- Keeps room dust off the condenser of a benchtop chiller. A fan draws the air through it.
- Datum: the middle of the air window in the steel front wall, x sideways, z up, in mm.
- The window is 160 wide and 222 high. The filter lies flat on the wall in front of it.
- A removable grille traps it. Three upright ribs, at x −83, 0 and 83, end 7.5 mm from the wall.
- Two grille pegs pass through it at (±91, 0). They are 8 mm at the root and slightly tapered, and end in 8.3 mm holes in the wall.
- Free space on the wall inside the grille: x ±105, between the edges of the side panels, and z −122 to +125, between screw heads.
- Users take it out monthly, rinse it in water and put it back without tools.
- 2,000 a year, plus spares.

Air must pass through the mat and not round it, and it has to survive washing. It is therefore one flat piece of open-cell foam, cut on a steel-rule die.

- At 207 × 240 mm it overlaps the window by 23.5 mm at each side and 9 mm above and below.
- It is 8 mm thick. The ribs leave 7.5 mm, so they squeeze it by 0.5 mm and hold it against the wall.
- Two 8 mm holes hang it on the grille's pegs, and it comes away with the grille. They lie in the side overlap, with 7 mm of foam to the window and 8.5 mm to the outer edge. The pegs all but fill them and the wall's holes behind them, so next to no dust gets past.
- The outline and holes are symmetrical, so a user can put it back either way up or either face forward.
- The corners have a 5 mm radius.

The model, in OpenSCAD:

```openscad
// Air filter. Open-cell foam, hung on the grille's pegs.
// Drawn lying flat: the origin is the middle of one face, y is the brief's z, and z is the thickness.
// AIR_AT and GRILLE_PEGS are given as x and height above the bench.

$fn = 96;

AIR_AT = [0, 165];
FILTER = [207, 240, 8];
FILTER_R = 5;
PEG_D = 8;
GRILLE_PEGS = [[-91, 165], [91, 165]];
eps = 0.01;

// A rectangular pad with rounded corners.
module pad(size, radius) {
    linear_extrude(size[2])
        offset(r = radius)
            square([size[0] - 2 * radius, size[1] - 2 * radius], center = true);
}

// Round holes through a depth.
module holes(points, d, depth) {
    for (at = points)
        translate([at[0], at[1], -eps])
            cylinder(d = d, h = depth + 2 * eps);
}

difference() {
    pad(FILTER, FILTER_R);
    holes([for (p = GRILLE_PEGS) p - AIR_AT], PEG_D, FILTER[2]);
}
```
